A camera gimbal of about 0.85 kg hangs under a drone on four soft links; you are designing the link. Each carries 2.1 N at rest and about 6 N in a 3 g landing. It should keep rotor vibration, from 62 Hz in hover to 92 Hz at full lift, out of the picture.

The link joins two level aluminium plates, each 1.5 mm thick, with 16 mm between their facing sides. Each plate has a 9 mm hole on the link's axis. A nylon safety pin runs down the middle. Its 3 mm shank must hang free, while a 5.4 mm plug, 4 mm long, grips in the top end.

Crews replace links without tools beyond a piece of cord. Temperatures run from −10 to 40 °C. The yearly need is 1,200.

The link must be soft in every direction and stay so in the cold. Silicone does, and compression moulding gives the hollow shape in one piece, stripped off a core pin.

The middle is a hollow ball about 18 mm across, with a wall of about 2.1 mm at its widest point. It flexes by bending its wall, which is far softer than squeezing a solid plug. The hollow also leaves the pin's shank free. The isolation at 62 Hz is still to be tested.

Each end buttons into its plate. A 9 mm neck, 1.5 mm long, fills the hole between a 13 mm shoulder and a 13 mm lip. The lip is 2 mm thick with a rounded edge, so it can be drawn through the hole with a cord.

A 5 mm bore runs through both ends. The pin's 5.4 mm plug stretches the top one, which holds the pin and backs the lip against pulling out.

CAD program (CadQuery, mm):

```python
"""Damper."""

import cadquery as cq


def both_y(half):
    return [*half, *[(x, -y) for x, y in reversed(half) if y]]


ISOLATOR_T = 1.5
DAMPER_GAP, DAMPER_D, DAMPER_NECK, DAMPER_LIP, DAMPER_LIP_T, DAMPER_BORE, DAMPER_WALL = 16, 18, 9, 13, 2, 5, 2


def spun(profile, belly_r):
    """A body of revolution about z through (radius, z), its widest corner rounded."""
    sketch = cq.Sketch().polygon([*profile, profile[0]]).vertices(">X").fillet(belly_r).reset()
    return cq.Workplane("XZ").placeSketch(sketch).revolve(360, (0, 0, 0), (0, 1, 0))


DAMPER_END = DAMPER_GAP / 2 + ISOLATOR_T + DAMPER_LIP_T
DAMPER_ROOM = both_y([(0, DAMPER_END), (DAMPER_BORE / 2, DAMPER_END), (DAMPER_BORE / 2, DAMPER_GAP / 2 - 1), (DAMPER_D / 2 - DAMPER_WALL + 1, 0)])

seat = DAMPER_GAP / 2
body = spun(both_y([(0, DAMPER_END), (DAMPER_LIP / 2, DAMPER_END), (DAMPER_LIP / 2, seat + ISOLATOR_T), (DAMPER_NECK / 2, seat + ISOLATOR_T), (DAMPER_NECK / 2, seat),
                    (DAMPER_LIP / 2, seat), (DAMPER_LIP / 2, seat - 2), (DAMPER_D / 2 + 1, 0)]), 6)
body = body.faces("<Z or >Z").edges("%CIRCLE").fillet(1.2)

result = body.cut(spun(DAMPER_ROOM, 4))
```
